Three white LEDs, 19 mm apart in a row, shine out through 14 mm holes in a robot's plastic cover. This part stands between the LED board and the cover's inner face, gathers each LED's light into its hole and sets the distance between board and cover. The board is 80 × 18 mm. Two M3 screws, 35 mm to each side of the middle LED, clamp lens, cover, this part and board together. The board may reach 85 °C. We need 1,000 a year, for indoor use.

What counts here is a white surface round each LED and a firm spacer under the screws. White PA12 gives both, and laser sintering makes the 1,000 pieces in nested batches without a tool.

The body is 7 mm thick and has the board's length and width, 80 × 18 mm, with round ends. Three cones run through it. Each opens from 9 mm at the LED to 14 mm at the cover, where it meets the hole edge to edge and leaves no step to catch light. That leaves 5 mm between neighbouring cones at the front and 2 mm along the long sides.

The screws have 3.4 mm holes, 7.3 mm clear of the outer cones. Solid material round them carries the clamping force straight from cover to board.

The model, in CadQuery:

```python
"""Lamp reflector."""

import cadquery as cq

LED_PITCH, LED_HOLE, LAMP_SCREW_PITCH, REFLECTOR_T = 19, 14, 70, 7
LAMP_BOARD = (80, 18)
CLEAR = {3: 3.4, 4: 4.5, 5: 5.5, 6: 6.6, 8: 9}  # ISO 273, medium


def pair(pitch, y=0):
    return [(-pitch / 2, y), (pitch / 2, y)]


LEDS = [(k * LED_PITCH, 0) for k in (-1, 0, 1)]


def make_lamp_reflector():
    cone = cq.Solid.makeCone(4.5, LED_HOLE / 2, REFLECTOR_T)
    cones = cq.Workplane("XY").pushPoints(LEDS).eachpoint(lambda loc: cone.moved(loc))
    return (
        cq.Workplane("XY")
        .slot2D(*LAMP_BOARD)
        .extrude(REFLECTOR_T)
        .cut(cones)
        .faces(">Z")
        .workplane(origin=(0, 0, REFLECTOR_T))
        .pushPoints(pair(LAMP_SCREW_PITCH))
        .hole(CLEAR[3], REFLECTOR_T)
    )


result = make_lamp_reflector()
```
